Carrying floor of a robot's turning deck. Datum: turn axis, x along the fins that stand on it.

- Hub below, 230 mm across: eight M6 threads on a 210 mm circle from 22.5°; 6 mm pins at (80, −30), (−80, 30), (55, 0), the last to prevent reversed fitting.
- Fins, M4 from above: x ±312 and ±124.8 at y 13.5, ±77.5, ±114.5; x ±268 and ±107.2 at y ±178.5. Blades end at x ±342 (y up to ±130) and ±298 (y up to ±194).
- Side walls, M5 from above: x ±200, ±70, y ±255.5. They end at x ±245, y ±268. A cable passes each at x = 0.
- Underneath: plugs on M3 at (±9, ±42); skirt on four M4, 468 mm circle, from 45°.
- Payload 300 N. Hands touch the edge.
- Swing circle 850 mm; a fixed cover 78 mm below the floor's underside when the deck is down. The deck lifts 80 mm, and works inside a guarded area.
- 400 yearly.

The fins and walls need an octagon, not a rectangle. With corners at (344, 130) and (245, 268) the pan just encloses them and swings in 736 mm; square corners would swing in 872.

It is laser cut from 3.04 mm 5052, which folds well, and eight flanges are bent down to a 68 mm rim. The two long flanges raise the section's second moment of area to about 508,000 mm⁴, against about 1,250 for the flat sheet. With the deck down, the rim ends 13 mm above the fixed cover. A finger needs 25 mm, so the sinking rim can crush one: the guarded area must keep people out while the deck moves, and hands touch the edge only at standstill. Each bend stops short of its corner, and the flanges widen below it to close the gap.

Fins and walls are screwed from above, so their threads are pressed-in nuts, in 5.4 and 6.4 mm holes. One guide pin has a round 6.2 mm hole and the other a slot, so spacing errors don't jam. The 8 mm hole at (55, 0) has no twin opposite. Edges that hands meet are broken by 0.4 mm, then the pan is powder coated. The coat would narrow each hole by 0.12 to 0.2 mm, which keeps the nuts out and can jam the guide pins. So the guide hole and slot are plugged for coating, and the nuts' holes too, from below, with plugs whose 10 mm heads keep the nuts' seats bare.

CAD program (build123d, mm):

```python
"""Deck pan. Eight flanges fold down and close at the corners."""

import math
from build123d import *

def sin(angle):
    return math.sin(math.radians(angle))


def cos(angle):
    return math.cos(math.radians(angle))


def tan(angle):
    return math.tan(math.radians(angle))


def polar(radius, angle):
    return (radius * cos(angle), radius * sin(angle))


def ring(radius, count, start=0):
    return [polar(radius, start + 360 * k / count) for k in range(count)]


def corners(x, y, about=(0, 0)):
    return [(about[0] + sx * x, about[1] + sy * y) for sx, sy in ((1, 1), (-1, 1), (-1, -1), (1, -1))]


SHEET = 3.04
CLEAR = {3: 3.4, 4: 4.5, 5: 5.5, 6: 6.6, 8: 9, 10: 11}
CLINCH = {4: (5.4, 7.9, 2), 5: (6.4, 8.7, 2), 6: (8.7, 11, 4)}  # shank, body, height
SKIRT_SCREWS = ring(234, 4, 45)
GUIDE_PINS, GUIDE_HOLE = [(80, -30), (-80, 30)], 6.2  # they lead the pan onto the hub before its plugs meet their sockets
INDEX_AT = (55, 0)
PAN_RIM = 68
PAN_RELIEF, PAN_EAR_DROP = 2, 1  # each bend stops short of its corner, and its flange widens below it
PAN_CORNERS = [(344, 130), (245, 268)]
PAN_SCREWS = ring(105, 8, 22.5)
LEAD_Y = 42
LEAD_PLUG_SCREW = 9
LEAD_PLUG_SCREWS = corners(LEAD_PLUG_SCREW, LEAD_Y)
FIN_PITCH = 64
FIN_HOLE = 15
LONG_FIN, SHORT_FIN = 684, 596
LONG_FIN_ROWS, SHORT_FIN_ROWS = [(-2, 0), (-1, 180), (0, 0), (1, 0), (2, 180)], [(-3, 0), (3, 180)]  # row, and the way its foot points
SIDE_Y = PAN_CORNERS[1][1] - SHEET
SIDE_SCREWS, SIDE_HOLE = (-200, -70, 70, 200), 9.5
HUNG = (Align.CENTER, Align.CENTER, Align.MAX)
CUT = Mode.SUBTRACT


def shifted(points, by, angle=0):
    return [(by[0] + x * cos(angle) - y * sin(angle), by[1] + x * sin(angle) + y * cos(angle)) for x, y in points]


def both_ends(points):
    return [*points, *shifted(points, (0, 0), 180)]


def all_round(quarter):
    """A closed outline from the corners of its first quarter."""
    half = [*quarter, *((-x, y) for x, y in reversed(quarter))]
    return both_ends(half)


def fin_holes(length):
    return [(k * (length / 2 - 30), FIN_HOLE - SHEET / 2) for k in (-1, -0.4, 0.4, 1)]


def holes(points, d, depth=None, on=Plane.XY):
    """Holes into the plane, or right through."""
    with Locations(*(on.location * Pos(*p) for p in points)):
        if depth:
            Cylinder(d / 2, depth, align=HUNG, mode=CUT)
        else:
            Cylinder(d / 2, 1000, mode=CUT)


def folded(points, t):
    """The section of a sheet whose middle runs through the points, bent at a radius of one thickness."""
    with BuildSketch() as section:
        with BuildLine():
            FilletPolyline(*points, radius=1.5 * t)
        trace(line_width=t)
    return section.sketch


def fin_places(rows):
    return [((0, row * FIN_PITCH), turn) for row, turn in rows]


FIN_SCREWS = [p for length, rows in ((LONG_FIN, LONG_FIN_ROWS), (SHORT_FIN, SHORT_FIN_ROWS)) for at, turn in fin_places(rows) for p in shifted(fin_holes(length), at, turn)]
SIDE_PLATE_SCREWS = both_ends([(x, SIDE_HOLE - SIDE_Y) for x in SIDE_SCREWS])
BEAM_LEAD_HOLES, BEAM_LEAD_HOLE = both_ends([(0, SIDE_HOLE - SIDE_Y)]), 7

t, relief = SHEET, PAN_RELIEF
outline = [Vector(*p) for p in all_round(PAN_CORNERS)]
ways = [(b - a).normalized() for a, b in zip(outline, outline[1:] + outline[:1])]
closing = [tan(a.get_angle(b) / 2) for a, b in zip(ways[-1:] + ways, ways + ways[:1])]
flat, flanges = [], []
for k, way in enumerate(ways):
    out, length = Vector(way.Y, -way.X), (outline[(k + 1) % 8] - outline[k]).length
    start, end = 2 * t * closing[k] + relief, length - 2 * t * closing[k + 1] - relief
    flat += [outline[k] + way * s - out * 2 * t for s in (start, end)]
    flanges.append((Plane(outline[k], x_dir=out, z_dir=-way), start, end, t * closing[k] + 0.3, length - t * closing[k + 1] - 0.3))
with BuildPart() as pan:
    with BuildSketch():
        Polygon(*flat, align=None)
    extrude(amount=t)
    for plane, start, end, ear_start, ear_end in flanges:
        extrude(plane.offset(-end) * folded([(-3 * t, t / 2), (-t / 2, t / 2), (-t / 2, -3 * t)], t), end - start)
        with BuildSketch(plane.offset(-ear_end)):
            Polygon((-t, t - PAN_RIM), (0, t - PAN_RIM), (0, -t - PAN_EAR_DROP), (-t, -t - PAN_EAR_DROP), align=None)
        extrude(amount=ear_end - ear_start)
    holes(PAN_SCREWS, CLEAR[6])
    holes([INDEX_AT], 8)  # the index pin lets the pan on one way round only
    holes(GUIDE_PINS[:1], GUIDE_HOLE)
    with BuildSketch():
        with Locations(GUIDE_PINS[1]):
            SlotCenterToCenter(2, GUIDE_HOLE, rotation=math.degrees(math.atan2(*GUIDE_PINS[1][::-1])))
    extrude(amount=t, mode=CUT)
    holes(LEAD_PLUG_SCREWS, CLEAR[3])
    holes(SKIRT_SCREWS, CLEAR[4])
    holes(FIN_SCREWS, CLINCH[4][0])
    holes(SIDE_PLATE_SCREWS, CLINCH[5][0])
    holes(BEAM_LEAD_HOLES, BEAM_LEAD_HOLE)

result = pan.part
```
